- Connects a glove's air hose to a hand-held pump unit; plugged and unplugged daily by someone with one good hand.
- Datum: the socket's front face.
- Socket: 7.8 mm bore for the first 5 mm, then 6.5 mm down to 11.5 mm deep; 11 mm outside.
- Two opposite slots through its wall, 2.6 mm wide and centred 3.6 mm deep, lock a part turned through 60 degrees past a small nib.
- Seal: an O-ring, 4 mm inside and 1.5 mm thick, working in the 6.5 mm bore.
- Hose: 4 mm bore, 7 mm outside, with a crimped ring 6 mm long.
- Air at +0.9 to -0.55 bar; a tug of 30 N on the hose.
- 60,000 a year.

It turns in its socket every day, so I want a slippery, tough plastic: acetal, moulded. The nose is 6.25 mm across. Its groove is 4.2 mm across at the bottom, which squeezes the O-ring by 23%. A 7.55 mm collar behind it guides the plug in the socket's mouth.

Two lugs, 2.2 mm square, stand on the collar with 0.2 mm of play in the slots. A 30 N tug shears them at 30 / (2 x 4.7) = 3.2 MPa. The barb's root, 4.2 mm outside with a bore of about 2.1 mm, sees 2.9 MPa.

The grip is 10 mm across and 11 mm long, with a 7 mm waist for the fingers. Round and smooth alone, it is too little to turn the lugs past the nib with one hand: a 20 N pinch at a friction of 0.3 gives only 0.3 x 20 x 10 = 60 N mm. So it has two opposite wings, 3 mm thick, 10 mm long and 16 mm across their tips, at right angles to the lugs, where the mould parts; 20 N on each, 12 mm apart, gives 240 N mm. They start 0.5 mm behind the grip's inner face, so they turn clear of the socket. The barb rises to 4.7 mm in the 4 mm hose and is 6 mm long, to match the crimped ring. The mould parts along the axis, which frees groove, lugs and barb. Two pins meet in the bore.

CAD program (CadQuery, mm):

```python
"""Hose plug. Its x points out of the socket, from the grip's inner face, which stands 0.2 mm outside the socket's front face when locked"""

import cadquery as cq

DRAFT = 1
BARB_D, BARB_ROOT, BARB_TIP = 4.7, 4.2, 4.1  # hose tail for tube of 4 mm bore
BARB_LONG, BARB_BORE = 6, 2.1
SOCKET_D, SOCKET_BORE, SOCKET_DEEP = 11, 6.5, 11.5
MOUTH_D, MOUTH_DEEP = 7.8, 5  # wide enough for the O-ring to pass the bayonet's slots
LUG = 2.2
LUG_AT = 3.6
LUG_PLAY = 0.2
PLUG_GRIP, PLUG_PLAY = (10, 11), 0.125
WING_SPAN, WING_T, WING_R = 16, 3, 1.5  # two wings on the grip turn the lugs past the nib: across their tips, thick, corners
ORING_GROOVE = (4.2, 2)
ORING_AT = 8


def turned(outline):
    """A solid of revolution about X, from (x, diameter) points."""
    return (
        cq.Workplane("XY")
        .polyline([(x, d / 2) for x, d in outline])
        .close()
        .revolve(360, (0, 0, 0), (1, 0, 0))
    )


def barb(x, root=BARB_ROOT, crest=BARB_D, tip=BARB_TIP, long=BARB_LONG):
    """Outline of a hose tail that starts at x."""
    return [(x, root), (x + long / 2, root), (x + long / 2, crest), (x + long, tip)]


PLUG_BORE = [(PLUG_GRIP[1] + BARB_LONG, BARB_BORE + 0.1), (0, BARB_BORE - 0.1), (0.5 - SOCKET_DEEP, BARB_BORE + 0.1)]

d, (grip_d, grip_long), (groove_d, groove_w) = SOCKET_BORE - 2 * PLUG_PLAY, PLUG_GRIP, ORING_GROOVE
nose = [(0.5 - SOCKET_DEEP, d - 1), (1 - SOCKET_DEEP, d), (-ORING_AT - groove_w / 2, d), (-ORING_AT - groove_w / 2, groove_d), (groove_w / 2 - ORING_AT, groove_d), (groove_w / 2 - ORING_AT, d)]
collar = [(-MOUTH_DEEP - 0.6, d), (-MOUTH_DEEP, MOUTH_D - 2 * PLUG_PLAY), (0, MOUTH_D - 2 * PLUG_PLAY)]
grip = [(0, grip_d), (1.5, grip_d), (3, grip_d - 3), (grip_long - 3, grip_d - 3), (grip_long - 1.5, grip_d), (grip_long, grip_d)]

lug_outline = cq.Sketch().rect(LUG, LUG).vertices().fillet(0.4)
wing_outline = cq.Sketch().rect(grip_long - 1, WING_SPAN / 2 - BARB_BORE).vertices().fillet(WING_R)

plug = turned([*nose, *collar, *grip, *barb(grip_long), *PLUG_BORE])
for way in (-1, 1):
    lug = (
        cq.Workplane("XY", origin=(-LUG_AT - LUG_PLAY, 0, way * (SOCKET_D / 2 - 2 * LUG_PLAY)))
        .placeSketch(lug_outline)
        .extrude(-way * LUG, taper=-DRAFT)
    )
    # a wing in the mould's parting, from beside the bore out to its tip
    wing = (
        cq.Workplane("XY", origin=(grip_long / 2, way * (WING_SPAN / 2 + BARB_BORE) / 2, 0))
        .placeSketch(wing_outline)
        .extrude(WING_T / 2, both=True, taper=DRAFT)
    )
    plug = plug.union(lug).union(wing)

result = plug
```
